Until the machine builder fits a grease nipple, the second port of a rail carriage is shut by a screw that he takes out with a hexagon key. Its head may not stand above its seat.

Along the port's axis, from the outer face of the plastic cap, in mm:
- M6 × 0.75 thread through the cap, 10.2 thick, countersunk to 7 at its mouth.
- A steel plate, 0.6 thick, lies on the face, with a 6.2 hole. It must stop the screw.
- A soft layer on the plate reaches 1.2 above the face, with a 6.8 hole, and must seal round the head.
- The steel body lies behind the cap; the screw may not touch it, nor block the 0.8 deep grease duct there.

Tightening torque 0.5 N·m. Yearly need: 200,000, one per carriage.

The head has to stop on steel and seal in the soft layer within 1.2 mm. A 90° countersunk head, 7 mm across and 0.7 mm high, does both. Its cone meets the 6.2 mm rim of the plate 0.6 mm below its top, so it ends flush with the soft layer, and its edge is 0.1 mm a side tight in the 6.8 mm hole.

At 0.5 N·m the screw pulls about 0.5/(0.2 × 0.006) = 420 N. The screw is 10 mm long overall and engages nearly 8 mm of plastic thread, which gives about 420/(π × 6 × 7.8) = 3 MPa of shear. The tip stays 1.4 mm off the body, clear of the duct.

A head this low cannot hold a socket, so the 3 mm hexagon runs 2.3 mm deep, into the shank. The screw is headed from C10C wire, thread rolled and blackened.

The model, in CadQuery:

```python
"""Blanking screw. The top of its head is at z = 0, 1.2 mm outside the cap's outer face; the shank runs into the cap along -z."""

import math

import cadquery as cq

PORT_D = 6
PLUG_L = 10
PLUG_TIP = 0.5
FLUSH_HEAD_D, FLUSH_RIM_H = 7, 0.2  # the 90 degree head stops on the rim of the steel plate's hole, flush with the soft layer
FLUSH_HEAD_H = FLUSH_RIM_H + (FLUSH_HEAD_D - PORT_D) / 2
SOCKET_AF = 3
SOCKET_DEPTH = 2.3

screw = (
    cq.Workplane("XZ")
    .polyline([
        (0, 0), (0, -PLUG_L), (PORT_D / 2 - PLUG_TIP, -PLUG_L), (PORT_D / 2, PLUG_TIP - PLUG_L), (PORT_D / 2, -FLUSH_HEAD_H),
        (FLUSH_HEAD_D / 2, -FLUSH_RIM_H), (FLUSH_HEAD_D / 2, 0),
    ])
    .close()
    .revolve(360, (0, 0), (0, 1))
)
socket = cq.Workplane("XY").polygon(6, SOCKET_AF / math.cos(math.pi / 6)).extrude(-SOCKET_DEPTH)

result = screw.cut(socket)
```
